Behind the boards of a small racing drone, this piece holds a radio receiver of 18 x 18 x 6 mm, steadies the ends of its wire aerial and supports the two battery leads. Measured from the lower deck's top face and the craft's centre, with +y to the tail, it is carried by two 3.6 mm posts at (±8.5, 42.6) and may use them up to 15.4 mm, where another piece begins; the 2.8 mm leads cross at (±4.8, 53.8), 15.5 mm up, where that other piece presses them down by 0.4 mm; and a 7.2 mm aerial holder, 16 mm long, slopes down and forward at 35 degrees from (0, 64, 26.3). The ground is 5.2 mm below the deck, the craft crashes often, and 2,000 pieces a year are wanted, fitted without tools.

A tilted tray with vertical sleeves and sloping troughs would need a mould with several slides. At 2,000 a year it is printed in nylon powder, which needs no supports.

The sleeves are bored 3.5 mm for the 3.6 mm posts. A 0.6 mm slit lets each one spring open, so the piece pushes on by hand and grips.

The tray is 23 mm wide and slopes down 26 degrees to the rear. Its pocket is 18.4 mm square and 7.2 mm deep, open below, so the receiver is taped in from underneath and its wires leave through an 8 x 4 mm gap in front. The roof is 1.4 mm thick, with a four-leaved window.

Two troughs of 2.8 mm cross the front wall. They are open above and about 1 mm deep, so they only keep the battery leads from moving sideways; the piece above pinches the leads into them and holds them against a pull. A hollow clears the aerial's holder by 0.3 mm. Slotted eyes under the cheeks take the receiver's wire aerial; their lowest point stays 1.8 mm off the ground.

The model, in FreeCAD:

```python
"""Module seat. The tilted tray for a receiver, on two sleeves. z = 0 is the ground, 5.2 mm below the deck's top face."""

import math
import FreeCAD as App
import Part
from FreeCAD import Vector

SCREW_HEAD = 2  # the craft stands on its screw heads
BOTTOM_T = 3.2
DECK = SCREW_HEAD + BOTTOM_T
TAIL_POST = (8.5, 42.6)
BODY_POST_D = 3.6
LEAD_IN = 0.3
AERIAL_AT, AERIAL_RISE = (0, 64, 31.5), 35
SLEEVE_GRIP, SLIT_W, SLIT_ANGLE, PRINT_PLAY = 0.1, 0.6, 45, 0.3  # the slits look inward and ahead
POST_SLEEVE_BORE = BODY_POST_D - SLEEVE_GRIP
MOUNT_SLEEVE_D = 7.2
MOUNT_SLEEVE_L = 16
SEAT_TOP, TRAY_Y, TRAY_TILT, TRAY_W, TRAY_H, TRAY_WALL, TRAY_R = 20.6, 52.8, 26, 23, 8.6, 1.4, 2.5
MODULE_W, MODULE_WAY = 18.4, (8, 4)  # an 18 x 18 x 6 radio or satellite receiver is taped in from below, and its wires leave ahead
TRAY_WINDOW = [(5.6, 2.8, 2), (9, 6.6, 1.3), (6.6, 9, 1.3), (2.8, 5.6, 2)]  # a quarter of its four-leaved outline
TRAY_SLOT, SEAT_POST_D = (8, 2.4), TRAY_W - 2 * TAIL_POST[0]
EYE_AT, EYE_D, EYE_SLOT, CHEEK_T = (54, 5), 6.4, (5.6, 3.4), (TRAY_W - MODULE_W) / 2
BATTERY_WIRE_D = 2.8
TROUGH_AT = (4.8, 53.8, 20.7)
TROUGH_DIP = 12


def outline(corners):
    """A face on XY from corners (x, y) or (x, y, radius)."""
    points, turns = [Vector(c[0], c[1], 0) for c in corners], []
    for k, (corner, p) in enumerate(zip(corners, points)):
        a, b = (points[k - 1] - p).normalize(), (points[(k + 1) % len(points)] - p).normalize()
        half, r = a.getAngle(b) / 2, corner[2] if len(corner) > 2 else 0
        if r:
            reach = r / math.tan(half)
            middle = (a + b).normalize() * (r / math.sin(half) - r)
            turns.append((p + a * reach, p + middle, p + b * reach))
        else:
            turns.append((p, p, p))
    edges = []
    for turn, following in zip(turns, turns[1:] + turns[:1]):
        if (turn[0] - turn[2]).Length > 1e-6:
            edges.append(Part.Arc(*turn).toShape())
        if (turn[2] - following[0]).Length > 1e-6:
            edges.append(Part.LineSegment(turn[2], following[0]).toShape())
    return Part.Face(Part.Wire(edges))


def flipped(corners):
    return [(-c[0], *c[1:]) for c in reversed(corners)]


def symmetric(half):
    """The whole outline from its half at x > 0."""
    return half + flipped([c for c in half if c[0]])


def upright_slot(x, y, length, width):
    """A face on XY with round ends, long in y, centred on (x, y)."""
    r, h = width / 2, (length - width) / 2
    return Part.Face(Part.Wire([
        Part.LineSegment(Vector(x + r, y - h, 0), Vector(x + r, y + h, 0)).toShape(),
        Part.Arc(Vector(x + r, y + h, 0), Vector(x, y + h + r, 0), Vector(x - r, y + h, 0)).toShape(),
        Part.LineSegment(Vector(x - r, y + h, 0), Vector(x - r, y - h, 0)).toShape(),
        Part.Arc(Vector(x - r, y - h, 0), Vector(x, y - h - r, 0), Vector(x + r, y - h, 0)).toShape(),
    ]))


def pair(x, y):
    return [(x, y), (-x, y)]


def place(position, axis=Vector(1, 0, 0), angle=0):
    return App.Placement(Vector(*position), App.Rotation(axis, angle))


def placed(shape, placement):
    return shape.transformed(placement.toMatrix())


AERIAL = place(AERIAL_AT, angle=AERIAL_RISE - 90)
TRAY = place((0, TRAY_Y, SEAT_TOP), angle=-TRAY_TILT)


def post_bores(z0, z1):
    """The slit bores of a print's two sleeves, with a lead-in below."""
    bores = []
    for (x, y), side in zip(pair(*TAIL_POST), (1, -1)):
        bore = Part.makeCylinder(POST_SLEEVE_BORE / 2, z1 - z0)
        lead_in = Part.makeCone(POST_SLEEVE_BORE / 2 + LEAD_IN, POST_SLEEVE_BORE / 2, LEAD_IN)
        slit = Part.makeBox(SEAT_POST_D / 2 + 0.2, SLIT_W, z1 - z0, Vector(0, -SLIT_W / 2, 0))
        bore = bore.fuse(lead_in).fuse(slit)
        bores.append(placed(bore, place((x, y, z0), Vector(0, 0, 1), -90 - side * SLIT_ANGLE)))
    return bores


y, tray = TAIL_POST[1], TRAY * place((0, TRAY_W / 2, 0))
under = TRAY.multVec(Vector(0, 2, -TRAY_H))

plate = outline(symmetric([(TRAY_W / 2, -TRAY_W / 2), (TRAY_W / 2, TRAY_W / 2, TRAY_R)]))
seat = placed(plate.extrude(Vector(0, 0, -TRAY_H)), tray)

leg = outline([(y, DECK), (y + 3.4, DECK), (y + 4, under.z - 1, 2), (under.y, under.z), (TRAY_Y, SEAT_TOP), (y, SEAT_TOP)])
eye = outline([(EYE_AT[0] + k * EYE_D / 2, z, *r) for k, z, *r in ((-1, 14), (-1, EYE_AT[1] - EYE_D / 2, 3), (1, EYE_AT[1] - EYE_D / 2, 3), (1, 14))])
slot = upright_slot(EYE_AT[0], EYE_AT[1] + (EYE_SLOT[0] - EYE_SLOT[1]) / 2, *EYE_SLOT)  # for a receiver's T aerial
thick = Vector(0, 0, CHEEK_T)
leg, eye = leg.extrude(thick), eye.extrude(thick).cut(slot.extrude(thick))
for x in (TRAY_W / 2 - CHEEK_T, -TRAY_W / 2):
    cheek = place((x, 0, 0), Vector(1, 1, 1), 120)  # profile x along y, profile y along z
    seat = seat.fuse(placed(leg, cheek)).fuse(placed(eye, cheek))
for p in pair(*TAIL_POST):
    seat = seat.fuse(Part.makeCylinder(SEAT_POST_D / 2, SEAT_TOP - DECK, Vector(*p, DECK)))
seat = seat.removeSplitter()

for bore in post_bores(DECK, SEAT_TOP):
    seat = seat.cut(bore)

pocket = outline(symmetric([(MODULE_W / 2, -MODULE_W / 2, 0.5), (MODULE_W / 2, MODULE_W / 2, 0.5)]))
pocket = pocket.extrude(Vector(0, 0, -2 * TRAY_H))
seat = seat.cut(placed(pocket, tray * place((0, 0, -TRAY_WALL))))

corners = []
for k in range(4):
    quarter = App.Rotation(Vector(0, 0, 1), 90 * k)
    for c in TRAY_WINDOW:
        p = quarter.multVec(Vector(c[0], c[1], 0))
        corners.append((p.x, p.y, c[2]))
window = outline(corners).extrude(Vector(0, 0, -TRAY_WALL))
seat = seat.cut(placed(window, tray))

side_slot = Part.makeBox(TRAY_W, *TRAY_SLOT, Vector(-TRAY_W / 2, -TRAY_SLOT[0] / 2, -TRAY_SLOT[1] / 2))
seat = seat.cut(placed(side_slot, tray * place((0, 0.5, -TRAY_H / 2 + 0.5))))

way = Part.makeBox(MODULE_WAY[0], 3 * CHEEK_T, MODULE_WAY[1], Vector(-MODULE_WAY[0] / 2, -1.5 * CHEEK_T, 0))
seat = seat.cut(placed(way, tray * place((0, -TRAY_W / 2, -TRAY_H))))

trough = Part.makeCylinder(BATTERY_WIRE_D / 2, TRAY_H, Vector(0, 0, -TRAY_H / 2))
for side in (1, -1):
    seat = seat.cut(placed(trough, place((side * TROUGH_AT[0], *TROUGH_AT[1:]), angle=90 - TROUGH_DIP)))

sleeve_l = MOUNT_SLEEVE_L + PRINT_PLAY
sleeve = Part.makeCylinder(MOUNT_SLEEVE_D / 2 + PRINT_PLAY, sleeve_l, Vector(0, 0, -sleeve_l))
seat = seat.cut(placed(sleeve, AERIAL))  # room for the aerial's sleeve

result = seat.removeSplitter()
Part.show(result)
```
